Two sprung castors steady a driverless truck beside its drive wheel, and their height must follow the drive tyre as it wears by up to 12 mm; with that tyre squashed under load, about 8 of the spring's 10 mm of upward travel are left, which wear uses up. This part goes between a castor's top plate and the steel channel above it, several to a castor, and is taken out step by step. The top plate is 170 × 110 mm, with four M10 screws on 140 × 80 mm and a central pilot of 19.7 mm that rises 15 mm and must still enter the channel's own hole. The channel leaves 133 × 200 mm of room. A castor may press up with 22 kN when the truck leans. We need 1,200 a year, for use near the floor.

Thickness is the real choice. Sheet of 3.04 mm makes one shim worth 3 mm of tyre wear, so wear never takes more than about 3 of the 8 mm of travel before the next one comes out. Three to a castor make 9.1 mm and leave 5.9 mm of the pilot in the channel's hole. The last 3 mm of wear fall to the spring.

The outline copies the castor's plate, 170 × 110 mm with 15 mm corners, so the full face carries: 22 kN on about 17,800 mm² is 1.2 MPa. The screw holes are 11 mm and the centre is 20.2 mm.

Closed holes keep the shim from slipping out, but the castor must be unscrewed to remove one. DC01 sheet is laser-cut, tumbled so that no burr holds the stack apart, and zinc-plated.

The model, in CadQuery:

```python
"""Castor shim."""

import cadquery as cq

T3 = 3.04
CASTOR_PLATE = (170, 110, 15)  # length, width, corner radius
CASTOR_BOLTS = (140, 80)
CASTOR_PILOT = 20

length, width, corner = CASTOR_PLATE

result = (
    cq.Workplane("XY")
    .box(length, width, T3, centered=(True, True, False))
    .edges("|Z")
    .fillet(corner)
    .faces(">Z")
    .workplane(origin=(0, 0, T3))
    .hole(CASTOR_PILOT + 0.2)
    .faces(">Z")
    .workplane(origin=(0, 0, T3))
    .rarray(*CASTOR_BOLTS, 2, 2)
    .hole(11)
)
```
